Floor of an oven's control housing, 349 deep and 141 wide, fixed to the left of the cabinet. Datum: the housing's back, the cabinet's wall and the floor's underside; x forward, y outward, z up (mm).

- Cabinet wall: ST4.2 screws from inside the housing, x 40/150/260, z 27.
- Removable side cover at y 141: ST4.2 screws, x 40/309, z 10.5.
- Two feet on M5 screws: x 30/319, y 111, up to 110 N each.
- Chassis plate on two M4 studs: x 50/190, y 45.
- Earth wires of the mains cord, the chamber, and the cabinet and control panel, on three upright M4 weld studs: x 60, y 105; x 17, y 16; x 262, y 85.
- Back sheet, welded on, from z 20 up.
- Corner post, welded in at the front, y 141, 20 deep.
- Control panel, recessed 24 behind the front; a separate sill closes x 324 to 341. Along the cabinet its flange runs back to x 285 and lies flat on the wall.

The front must show a smooth frame 15 high below the panel. Indoor use, live wiring inside. 600 a year.

Most neighbours want an upright edge to fix to, so the floor is a tray of 1.2 mm DC01, laser cut and folded, welded into the housing and then powder coated.

The flange along the cabinet is 36 high, to take the screws at z 27 in 4.8 mm holes. Forward of x 283 it drops to 12.6, so the panel's flange can lie on the wall. The outer flange is 20 high with 3.2 mm pilots for the cover's screws, and drops to 12.6 over the front 20 mm for the post. The back flange is 20 high and meets the back sheet edge to edge.

At the front the sheet turns up 15 and then back 8, to meet the sill. That gives the frame a rounded edge and stiffens it.

The feet's screws need more thread than the sheet has, so 6.4 mm holes take M5 clinch nuts. Two 4 mm holes take clinch studs for the chassis plate. The three earth studs need no holes: they are welded on before coating and masked from the powder, so that the earth wires' lugs meet bare metal.

CAD program (CadQuery, mm):

```python
"""Housing bottom. x is as in the brief; y points toward the cabinet, so the brief's y is -y here; the floor's underside lies at z = 12."""

import math

import cadquery as cq

X, Y, Z = cq.Vector(1, 0, 0), cq.Vector(0, 1, 0), cq.Vector(0, 0, 1)
SIDES = (-1, 1)
SHEET = 1.2
BEND = 2 * SHEET  # outside radius
PILOT = 3.2  # for ST4.2 tapping screws
CLEAR = {3: 3.4, 4: 4.5, 4.2: 4.8, 5: 5.5, 6: 6.6, 6.35: 7, 8: 9}
CLINCH_HOLE = {2.5: 4.2, 4: 5.4, 5: 6.4}
FOOT_H = 12
FOOT_INSET = 30
SCREW_EDGE = 10.5
HOUSING_D, HOUSING_W, FRAME, RECESS = 349, 141, 15, 24
HOUSING_FLANGE, INNER_FLANGE = 20, 36
HOUSING_FEET = [(x, FOOT_INSET - HOUSING_W) for x in (FOOT_INSET, HOUSING_D - FOOT_INSET)]  # on the side to which the door swings
FRAME_LIP = 8  # as far as the gooseneck punch reaches; the separate sill, welded on flush, makes the rest
PANEL_X, PANEL_W = HOUSING_D - RECESS, HOUSING_W - FRAME
PANEL_FLANGES = (20, 40)  # at the post and at the cabinet
COVER_SCREW_OUT = 134.5
COVER_SCREWS = [(HOUSING_D / 2 + a * COVER_SCREW_OUT, FOOT_H + SCREW_EDGE) for a in SIDES]
HOUSING_SCREW_XS, HOUSING_SCREW_EDGE = (40, 150, 260), 27
HOUSING_SCREWS = [(x, FOOT_H + HOUSING_SCREW_EDGE) for x in HOUSING_SCREW_XS]
CHASSIS_AT = (30, -28)
CHASSIS_L = 180
CHASSIS_STUDS = [(20, 17), (CHASSIS_L - 20, 17)]


def flange(start, inward, up, length, height, ears=0):
    """A square bend and its leg along an outside edge, which runs from start along inward x up.
    The face it is folded from lies toward inward. ears lengthen the leg's ends to close a box corner."""
    plane = cq.Plane(origin=start, xDir=inward, normal=inward.cross(up))
    outer_mid = BEND - BEND * math.sqrt(0.5)
    inner_mid = BEND - SHEET * math.sqrt(0.5)
    bend = (
        cq.Workplane(plane)
        .moveTo(BEND, 0)
        .threePointArc((outer_mid, outer_mid), (0, BEND))
        .lineTo(SHEET, BEND)
        .threePointArc((inner_mid, inner_mid), (BEND, SHEET))
        .close()
        .extrude(length)
    )
    leg = (
        cq.Workplane(plane)
        .workplane(offset=-ears)
        .moveTo(0, BEND)
        .rect(SHEET, height - BEND, centered=False)
        .extrude(length + 2 * ears)
    )
    return bend.union(leg)


def holes(plane, origin, points, d, depth=5):
    return cq.Workplane(plane, origin=origin).pushPoints(points).circle(d / 2).extrude(depth, both=True)


# Floor of the housing: three flanges, and a lip that turns back to frame the panel.
x0, x1 = BEND, HOUSING_D - BEND
y0, y1 = BEND - HOUSING_W, -BEND
lip = FRAME - BEND
ears = SHEET - 0.15

bottom = (
    cq.Workplane("XY", origin=(x0, y0, FOOT_H))
    .box(x1 - x0, y1 - y0, SHEET, centered=False)
    .union(flange((x0, -HOUSING_W, FOOT_H), Y, Z, x1 - x0, HOUSING_FLANGE, ears))
    .union(flange((x1, 0, FOOT_H), -Y, Z, x1 - x0, INNER_FLANGE, ears))
)

# for the post
bottom = bottom.cut(
    cq.Workplane("XY", origin=(HOUSING_D - HOUSING_FLANGE, -HOUSING_W, FOOT_H + lip))
    .box(HOUSING_FLANGE, BEND, INNER_FLANGE - lip, centered=False)
)
# for the panel's flange
notch_x = PANEL_X - PANEL_FLANGES[1] - 2
bottom = bottom.cut(
    cq.Workplane("XY", origin=(notch_x, y1, FOOT_H + lip))
    .box(HOUSING_D - notch_x, BEND, INNER_FLANGE - lip, centered=False)
)

lip_y = 0.2 - PANEL_W
bottom = (
    bottom
    .union(flange((0, y1, FOOT_H), X, Z, y1 - y0, HOUSING_FLANGE, ears))
    .union(flange((HOUSING_D, y0, FOOT_H), -X, Z, y1 - y0, lip, ears))
    .union(flange((HOUSING_D, lip_y, FOOT_H + FRAME), -Z, -X, y1 - lip_y, FRAME_LIP))
)

bottom = (
    bottom
    .cut(holes("XZ", (0, -HOUSING_W, 0), COVER_SCREWS, PILOT))
    .cut(holes("XZ", (0, 0, 0), HOUSING_SCREWS, CLEAR[4.2]))
    .cut(holes("XY", (0, 0, FOOT_H), [(CHASSIS_AT[0] + u, CHASSIS_AT[1] - w) for u, w in CHASSIS_STUDS], 4))  # M4 clinch studs
    .cut(holes("XY", (0, 0, FOOT_H), HOUSING_FEET, CLINCH_HOLE[5]))
)

result = bottom
```
